Two joints of a robot arm need a hard end to their travel. On each, a pin on the moving side runs into a rubber buffer, 40 mm across, and must survive full motor torque against it.

Both seats are milled flat, at least 62 mm across, with a central M27 × 2 thread 37 mm deep. Measured from the seat, the buffer covers 43 to 83 mm on the shoulder and 32 to 72 mm on the elbow. The push is 54 kN on the shoulder. On the elbow it is about 80 kN: the buffer there faces across the pin's path, so the joint's 13,200 N m press on it by a lever of only 165 mm. Both pushes are square to the pin.

One design serves both. A fitter must be able to take it out and put it back by hand tools. Oil mist, no outdoor use. Quantity: 6,000 a year.

I turn the pin from 42CrMo4 bar, harden it to about 38 HRC and blacken it. It is 40 mm thick and 70 mm long, so it covers most of either buffer.

The elbow is the worse case. The push acts about 51 mm above the seat, 39 mm above the foot of the plain shank: 80,000 × 39 / 6,280 = 500 MPa, well under this steel's yield.

The thread alone would not stand that bending. A collar 56 mm across therefore bears on the seat, and a cone leads from it into the shank. The moment at the seat, 4.1 kN m, then becomes a pull of about 145 kN in the thread, or 320 MPa at the 24 mm undercut that lets the collar seat fully. An 8 mm cross hole takes a tommy bar.

The model, in CadQuery:

```python
"""Stop pin."""

import cadquery as cq

STOP_D = 40
STOP_THREAD = (27, 2)
STOP_LENGTH = 70

r, stud, length = STOP_D / 2, STOP_THREAD[0] / 2, STOP_LENGTH

profile = [
    (0, -34),
    (stud - 1.5, -34),
    (stud, -32.5),
    (stud, -4),
    (stud - 1.5, -4),
    (stud - 1.5, 0),
    (28, 0),
    (28, 6),
    (r, 12),
    (r, length - 2),
    (r - 2, length),
    (0, length),
]

tommy_bar = cq.Workplane("YZ", origin=(0, 0, length - 34)).circle(8 / 2).extrude(r + 1, both=True)

result = (
    cq.Workplane("XZ")
    .polyline(profile)
    .close()
    .revolve(360, (0, 0, 0), (0, 1, 0))
    .cut(tommy_bar)
)
```
